Two elements of a building set lie side by side and have to be joined through their holes, by hand and without tools, and come apart again. From the plane between them, each hole has a counterbore 6.2 mm across and 1 mm deep, then runs 5.0 mm wide to a depth of 6.7 mm, where it opens out again; the element ends at 7.9 mm. Nothing may stand out beyond that. Four such joints carry a 240 g controller, about 0.6 N each, and must survive being pulled about by children. A robot holds ten, so 500,000 are needed a year.

Joining and releasing by hand calls for a snap fit that ramps both ways. Each end is slit into two prongs by a 1 mm slot almost 7 mm deep. A lip 0.15 mm high on each prong springs out where the hole widens. Its ramps on both sides let the pin go in and come out, with an estimated 9 N at most to bend a prong.

A collar, 6 mm across and 1.5 mm thick, sits in the two counterbores and keeps the pin from sliding through. The shank is 5.01 mm in a 5.0 mm hole, so the joint has no rattle. The pin is 15.8 mm long and ends flush with each element.

A bore of 3.2 mm, narrowing slightly to the middle, makes the prongs supple and the wall even. Acetal takes the repeated bending. The injection mould has two halves and two slides.

The part in build123d (millimetres):

```python
"""Pin."""

import math
from functools import cache
from build123d import *

PITCH = 8
PLAY = 0.1  # each side of an element stands this far inside its grid
HOLE = 5
DRAFT = 0.6
LEAD_IN = 0.3
PIN_GRIP = 0.01
PIN_D = HOLE + PIN_GRIP
PIN_BORE = 3.2
COLLAR_D = 6
COLLAR = 1.5
LIP = 0.15  # each prong bends by this much, with 9 N at most, so that a hand pushes a pin in and pulls it out
LIP_AT = 1.1  # its crest begins this far short of the grid face
LIP_LAND = 0.2
SLIT_W = 1
SLIT_L = 7
SHANK_SLOT = 5
ON = (Align.CENTER, Align.CENTER, Align.MIN)
CUT = Mode.SUBTRACT


def lean(height):
    """What the draft takes off a wall over that height."""
    return height * math.tan(math.radians(DRAFT))


@cache
def pin_end(length):
    """One end of a friction pin, from the middle of its collar up. An end of a pitch or more is slit into two prongs; the lip on each
    is a circle of the hole's size set off by LIP, so that it fades toward the slit, and is ramped on both sides."""
    r, tip, crest = HOLE / 2, length - PLAY, length - LIP_AT
    slit = length >= PITCH
    with BuildPart() as head:
        with BuildSketch(Plane.XZ):
            Polygon((0, crest - 2 * LIP), (r - 2 * LIP, crest - 2 * LIP), (r, crest), (r, crest + LIP_LAND), (r - LEAD_IN, tip), (0, tip), align=None)
        revolve(axis=Axis.Z)
    with BuildPart() as end:
        Cylinder(PIN_D / 2, crest + LIP_LAND / 2 if slit else tip - PLAY, align=ON)
        if slit:
            with Locations((0, -LIP), (0, LIP)):
                add(head.part)
            with BuildSketch(Plane.YZ):
                with Locations((0, length)):
                    SlotOverall(2 * SLIT_L, SLIT_W, rotation=90)
                if length >= 2 * PITCH:  # the shank gives as well
                    with Locations((0, PITCH / 2)):
                        SlotOverall(SHANK_SLOT, SLIT_W, rotation=90)
            extrude(amount=PITCH, both=True, mode=CUT)
        else:
            chamfer(end.edges().sort_by(Axis.Z)[-1], LEAD_IN)
        Cylinder(COLLAR_D / 2, COLLAR / 2, align=ON)
    return end.part


def pin_bore(up, down):
    with BuildPart() as bore:
        with BuildSketch(Plane.XZ):
            Polygon((0, -down), (PIN_BORE / 2, -down), (PIN_BORE / 2 - 1.5 * lean(up), 0), (PIN_BORE / 2, up), (0, up), align=None)
        revolve(axis=Axis.Z)
    return bore.part


up = PITCH
down = PITCH

with BuildPart() as part:
    add(pin_end(up))
    add(pin_end(down), rotation=(180, 0, 0))
    add(pin_bore(up, down), mode=CUT)

result = part.part
```
